A flat blanket of 1 mm cloth frames the open rear of a payload's electronics cover, and its right end stands free, where hands catch it whenever the cover is lifted off. That free edge needs reinforcing. With x measured sideways from the payload's pan axis and z up from its mounting face, the edge runs through (221, 13), (267, 14), (279, 154) and (244, 155) mm. The added part lies flat on the blanket's front side and must not stand out past the edge. It sees sun, vacuum and -20 to 50 °C, and carries no load but handling. The yearly need is two.

The simplest way to strengthen a cloth edge is a second layer of the same cloth, so this is a flat strip of glass cloth, 1 mm thick, sewn on. It has the same growth with heat as the blanket and can't pucker it.

The outer side follows the four given corners exactly, and the inner side runs parallel to it at 12 mm. That leaves about 6 mm of cloth on each side of a row of stitches down the middle. Both ends are cut on the slant, at about 45°.

I cut it by laser as one piece, corners included. A straight tape would have to be folded over itself at (267, 14) and (279, 154), and would be twice as thick there.

The model, in CadQuery:

```python
"""Flange hem, drawn lying flat: x is sideways from the pan axis, y is up from the mounting face, and z points forward from the blanket's front side, at z = 0."""

import math
import cadquery as cq

CLOTH = 1
HEM_W = 12
FLANGE_OUTLINE = [(221, 13), (267, 14), (279, 154), (244, 155), (243, 182), (-105, 181), (-106, 155), (-140, 154), (-182, 24), (-157, 24), (-92, 166), (221, 160)]


def flat_cloth(outline, t=CLOTH):
    return cq.Workplane("XY").polyline(outline).close().extrude(t)


def inset(points, by):
    """The corners of an outline moved inward."""
    turn = math.copysign(1, sum(a[0] * b[1] - b[0] * a[1] for a, b in zip(points, [*points[1:], points[0]])))
    moved = []
    for k, p in enumerate(points):
        before = (cq.Vector(*p) - cq.Vector(*points[k - 1])).normalized()
        after = (cq.Vector(*points[(k + 1) % len(points)]) - cq.Vector(*p)).normalized()
        shift = (before + after) * (turn * by / (1 + before.dot(after)))
        moved.append((p[0] - shift.y, p[1] + shift.x))
    return moved


outline = FLANGE_OUTLINE
first = 0
last = 3
wide = HEM_W

inner = inset(outline, wide)
corners = [k % len(outline) for k in range(first, last + 1)]

result = flat_cloth([outline[k] for k in corners] + [inner[k] for k in corners[::-1]])
```
